Wanted: the spinning tube carrier of a small bench centrifuge. Heights are from the lower face of its brass hub.

- Six capped 15 ml tubes (16.9 × 120 mm, 22 mm cone, 23.5 mm caps, 25 g full) at 5,000 rpm, with at least 2,300 × g at the tip. It must also run with only two opposite tubes.
- Adapters for smaller tubes hang in the same seats by a 45° cone under a 20 mm head.
- Hub: 16 mm wide, 26 mm high, with a 13 mm groove from 12 to 15 mm. A drive slot in its lowest 7.5 mm stays open. A screw with a 10 mm washer reaches its top from above.
- Chamber: wall at 101.1 mm radius at its foot, opening upward by 1° a side, floor at −42.5 mm. A fixed hill reaches −1.8 mm out to 39 mm radius, −14 mm at 53 mm and the floor at 78 mm. Keep 2.5 mm from the wall, 3.5 mm elsewhere.
- Washed with detergent or 70% ethanol; 5 to 40 °C.
- 3,000 a year.

The pockets lean 36° with their mouths at 46 mm radius. There the caps clear each other by about 1 mm, and the sample's tip runs at 93 mm: 524² × 0.093 / 9.81 = 2,600 × g.

Glass-filled polypropylene is light, stands washing and can be moulded over the hub. It fills the groove, which holds the hub endways, and starts 8.5 mm up the hub, clear of the slot. On a round and smooth hub, though, only the plastic's shrinkage would make the rotor turn with it, and creep and speed loosen that grip. So I ask the hub's designer for a straight knurl from 16 to 25 mm up: 42 grooves of 90°, cut 0.5 mm deep into the 16 mm width. The plastic fills these too, and so the hub's teeth turn the rotor.

Pockets are 17.2 mm wide above the cone and open by 0.5° a side, so the mould's pins draw out. They lean together above the hub, though: drawn all at once, neighbours would touch after about 49 of the 82 mm, and even two opposite ones after about 66 mm. So they must be loose pins, pulled one by one. The 3 mm skirt, which thins to 2.3 mm at the pockets' tips, shuts these in at 98.3 mm radius, 2.9 mm from the wall.

Each tube pulls with 0.025 × 0.062 × 524² = 425 N. Two tubes alone would pull the cone oval, so six webs tie hub and pockets together. They are 2.4 mm thick at the skirt's edge, thicker above, and arch over the hill. Inside corners are rounded. I estimate 25 MPa at the worst ones, against about 80 MPa at break; a spin test must confirm it. Where the melt closes again behind the pins and the hub, it holds only a third to a half of that, 27 to 40 MPa, so the gates must be placed to keep these seams away from the worst corners.

The part in build123d (millimetres):

```python
"""Rotor. z = 0 lies 84 mm below the hub's lower face."""

from functools import cache
from math import cos, radians, sin, tan
from build123d import *

UP = (Align.CENTER, Align.CENTER, Align.MIN)
PLACES, POCKET_TILT, MOUTH, LEAD_IN = 6, 36, (46, 115.5), 0.8
POCKET_D, POCKET_DEPTH, POCKET_CONE, POCKET_TIP = 17.2, 82, 22, 4.8  # for 17 x 120 conical tubes
POCKET_WALL, POCKET_FLOOR, BORE_DRAFT = 2, 5, 0.5  # the skirt's edge cuts the floor level
MOUTH_R = POCKET_D / 2 + (POCKET_DEPTH - POCKET_CONE - LEAD_IN) * tan(radians(BORE_DRAFT))
ROTOR_WALL, DISH_Z, DISH_REACH = 3, 108.5, 13
ROTOR_R, ROTOR_Z, ROTOR_KNEE, ROTOR_BAND = 98.3, 45.5, (91, 73.5), 7  # the skirt follows the pockets' cones and shuts in their tips
WEB_T, WEB_EDGE = 2.4, [(13, 92.5), (20, 86), (42, 86), (52, 81), (81, ROTOR_Z)]  # r, z of the webs' free edge
RIB_LEAN, RIB_KNEE_R, HUB_WALL = 1.7, 10, 3  # draft and bend of the wall round a pocket; wall round the hub
RIDGE_R, ROOT_R, WEB_ROOT_R = 2, ROTOR_WALL / 2, 0.8  # inside corners: under the rim, at pockets and boss, along the webs
BOSS_D, BOSS_BORE, BOSS_Z = 20.5, 13.5, 120
HUB_D = 16
HUB_Z = 84
HUB_H = 26
HUB_GROOVE = (13, 12, 15)
HUB_KNURL = (42, 0.5, 16, 25)  # straight, to turn the rotor: grooves, depth, from, to


def polar(r, angle, origin=(0, 0)):
    return origin[0] + r * cos(radians(angle)), origin[1] + r * sin(radians(angle))


def pocket_plane(angle):
    """On a pocket's mouth, with z up the tube's axis and x outward."""
    return Plane(Rot(Z=angle) * Pos(MOUTH[0], 0, MOUTH[1]) * Rot(Y=-POCKET_TILT))


def pocket_planes():
    return [pocket_plane(30 + k * 360 / PLACES) for k in range(PLACES)]


def pocket_pin():
    """The room for a tube, with its lead-in; z = 0 is the mouth."""
    with BuildPart() as pin:
        with BuildSketch(Plane.XZ) as section:
            Polygon((0, -POCKET_DEPTH), (POCKET_TIP / 2, -POCKET_DEPTH), (POCKET_D / 2, POCKET_CONE - POCKET_DEPTH), (MOUTH_R, -LEAD_IN),
                    (MOUTH_R + 2 * LEAD_IN, LEAD_IN), (0, LEAD_IN), align=None)
            fillet(section.vertices().sort_by_distance((POCKET_TIP / 2, -POCKET_DEPTH))[0], 1)
        revolve(axis=Axis.Z)
    return pin.part


def pocket_rib():
    """The wall round a pocket: round below, and rising from there into the cone"""
    mouth, knee = pocket_plane(0), POCKET_DEPTH - POCKET_CONE + 1
    with BuildPart() as rib:
        for r, depth in ((POCKET_TIP / 2, POCKET_DEPTH + POCKET_FLOOR), (POCKET_D / 2, knee), (MOUTH_R, 0)):
            with BuildSketch(mouth.offset(-depth)):
                with BuildLine():
                    arc = CenterArc((0, 0), r + POCKET_WALL, 90 + RIB_LEAN, 180 - 2 * RIB_LEAN)
                    Polyline(arc @ 1, arc @ 1 + (arc % 1) * 20, arc @ 0 - (arc % 0) * 20, arc @ 0)
                make_face()
        loft(ruled=True)
        fillet(rib.edges().filter_by_position(Axis(mouth.origin, -mouth.z_dir), knee - 1, knee + 1).sort_by(Axis.Z)[:-1], RIB_KNEE_R)
    return rib.part


@cache
def rotor_form(inset=0.0):
    """The rotor's solid cone with its dished top, or with an inset its inside, which runs on below the skirt."""
    def corner(out, up):
        return polar(up, 90 + POCKET_TILT, polar(out, POCKET_TILT, MOUTH))
    r, floor = ROTOR_R - inset, DISH_Z - inset
    rim, mouth, knee = corner(DISH_REACH - inset, -inset), corner(0, -inset), polar(-inset, 28, ROTOR_KNEE)
    foot = mouth[0] - (mouth[1] - floor) / tan(radians(POCKET_TILT)), floor
    hem = (r + 0.1, ROTOR_Z - ROTOR_BAND) if inset else (r, ROTOR_Z)
    with BuildPart() as form:
        with BuildSketch(Plane.XZ) as section:
            Polygon((0, hem[1]), hem, (r - 0.1, ROTOR_Z + ROTOR_BAND - inset / 6), knee, rim, foot, (0, floor), align=None)
            fillet(section.vertices().sort_by(Axis.X)[-3:-1], 10 - inset)
            fillet(section.vertices().sort_by(Axis.Y)[-1], RIDGE_R if inset else 1.8)
            if inset:
                fillet(section.vertices().sort_by_distance(foot)[0], 1)
        revolve(axis=Axis.Z)
    return form.part


def hub_outline():
    d, low, high = HUB_GROOVE
    grooves, depth, start, end = HUB_KNURL
    with BuildPart() as hub:
        Cylinder(HUB_D / 2, HUB_H, align=UP)
        with BuildSketch(Plane.XY.offset(low)):
            Circle(HUB_D)
            Circle(d / 2, mode=Mode.SUBTRACT)
        extrude(amount=high - low, mode=Mode.SUBTRACT)
        with BuildSketch(Plane.XY.offset(start)), PolarLocations(HUB_D / 2, grooves):
            RegularPolygon(depth, 4)
        extrude(amount=end - start, mode=Mode.SUBTRACT)
    return hub.part


def rotor_hollow():
    """One pocket's share of the room under the cone, with rounded roots at hub, pocket and web"""
    def roots(edges):
        return edges.filter_by(lambda e: e.center().Z > ROTOR_Z + 0.1 and abs(e.center().Z - WEB_EDGE[0][1]) > 0.1)
    hollow, rib = rotor_form(ROTOR_WALL), pocket_rib()
    with BuildPart() as web:  # a web from the hub to each pocket keeps the cone round when only two tubes are in
        with BuildSketch(Plane.YZ), Locations((0, ROTOR_Z)):
            Trapezoid(WEB_T, BOSS_Z + 5 - ROTOR_Z, 90.5, align=(Align.CENTER, Align.MIN))
        extrude(amount=ROTOR_R - 2 * ROTOR_WALL)
        with BuildSketch(Plane.XZ) as arch:
            Polygon((0, ROTOR_Z), *WEB_EDGE[::-1], (0, WEB_EDGE[0][1]), align=None)
            fillet(arch.vertices().group_by(Axis.Y)[-2], 15)
        extrude(amount=5, both=True, mode=Mode.SUBTRACT)
    with BuildPart() as room:
        add(hollow)
        with Locations((0, 0, WEB_EDGE[0][1])):
            Cone(HUB_D / 2 + HUB_WALL, HUB_D / 2 + HUB_WALL + 0.3, DISH_Z - WEB_EDGE[0][1], align=UP, mode=Mode.SUBTRACT)
        fillet(room.edges(Select.NEW), ROOT_R)
        Cylinder(ROTOR_R, 2 * BOSS_Z, 360 / PLACES, align=None, mode=Mode.INTERSECT)
        for wall, radius in ((rib, ROOT_R), (web.part, WEB_ROOT_R)):
            add(Rot(Z=180 / PLACES) * wall, mode=Mode.SUBTRACT)
            fillet(roots(room.edges(Select.NEW)), radius)
    return room.part


form, hollow, hub, pin = rotor_form(), rotor_hollow(), hub_outline(), pocket_pin()
with BuildPart() as rotor:
    add(form)
    with Locations((0, 0, DISH_Z)):
        Cone(BOSS_D / 2 + 0.1, BOSS_D / 2 - 0.1, BOSS_Z - DISH_Z, align=UP)
    fillet(rotor.edges().filter_by_position(Axis.Z, DISH_Z - 0.1, DISH_Z + 0.1).sort_by(SortBy.LENGTH)[0], ROOT_R)
    with PolarLocations(0, PLACES):
        add(hollow, mode=Mode.SUBTRACT)
    with Locations((0, 0, HUB_Z + HUB_H)):
        Cone(BOSS_BORE / 2 - 0.1, BOSS_BORE / 2 + 0.1, BOSS_Z - HUB_Z - HUB_H, align=UP, mode=Mode.SUBTRACT)
    fillet(rotor.faces().filter_by(Plane.XY).filter_by_position(Axis.Z, BOSS_Z - 0.1, BOSS_Z + 0.1).edges(), 0.8)
    add(Pos(Z=HUB_Z) * hub, mode=Mode.SUBTRACT)
    with Locations(pocket_planes()):
        add(pin, mode=Mode.SUBTRACT)

result = rotor.part
```
